- Supports the thin plastic pan of an armchair on a motion seat's frame.
- Datum: a point on the frame's centreline, level with the rails' tops. x runs to the rear.
- Below: two steel rails, 20 mm wide, centred 140 mm to each side, from x = −165 to 260 mm.
- Above: the pan, 4 mm thick and flat underneath, with a skirt hanging 25 mm down round it. Inside the skirt there is room from x = −176 mm at the front, and 252 mm to each side there, narrowing to 220 mm at x = 234 mm. From there it curves back to x = 296 mm on the centreline.
- Four M6 bolts join chair, board and rails, at x = −60 and 215 mm over each rail. Each runs in a steel sleeve of 10 mm diameter.
- Load: a seated rider, 1,000 N, tilting ±28°.
- Indoors. One a year.

A 4 mm plastic pan on two narrow rails would sag between them and wear at their edges. A board under nearly the whole pan spreads the rider's weight.

The rails are 280 mm apart, so 1,000 N in the middle gives 1,000 × 280 / 4 = 70 N m. Over a length of 420 mm, 12 mm plywood sees 7 MPa. It weighs far less than a steel plate of equal stiffness, which counts on a part that tilts.

The board runs from x = −165 to 255 mm and is 400 mm wide, with 40 mm corners. That leaves 11 mm to the skirt in front, at least 20 mm at the sides and about 5 mm at the rear corners. The four 10.5 mm holes clear the sleeves, which take the bolts' clamping in place of the wood. The outline is laser-cut.

The part in FreeCAD (millimetres):

```python
"""Seat board."""

import FreeCAD as App
import Part
from FreeCAD import Vector

PLY = 12
RAIL_Y = 140
RAIL_SPAN = (-165, 260)
CHAIR_BOLTS = (-60, 215)
SEAT_BOARD_SPAN, SEAT_BOARD_W, SEAT_BOARD_R = (RAIL_SPAN[0], 255), 400, 40  # carries the whole pan
CHAIR_HOLE = 10.5
CHAIR_HOLES = [(x, side * RAIL_Y) for side in (-1, 1) for x in CHAIR_BOLTS]

front, rear = SEAT_BOARD_SPAN
board = Part.makeBox(rear - front, SEAT_BOARD_W, PLY, Vector(front, -SEAT_BOARD_W / 2, 0))
corners = [e for e in board.Edges if e.BoundBox.ZLength > PLY / 2]
board = board.makeFillet(SEAT_BOARD_R, corners)

holes = [Part.makeCylinder(CHAIR_HOLE / 2, PLY + 2, Vector(x, y, -1)) for x, y in CHAIR_HOLES]
board = board.cut(holes)

result = board
Part.show(result)
```
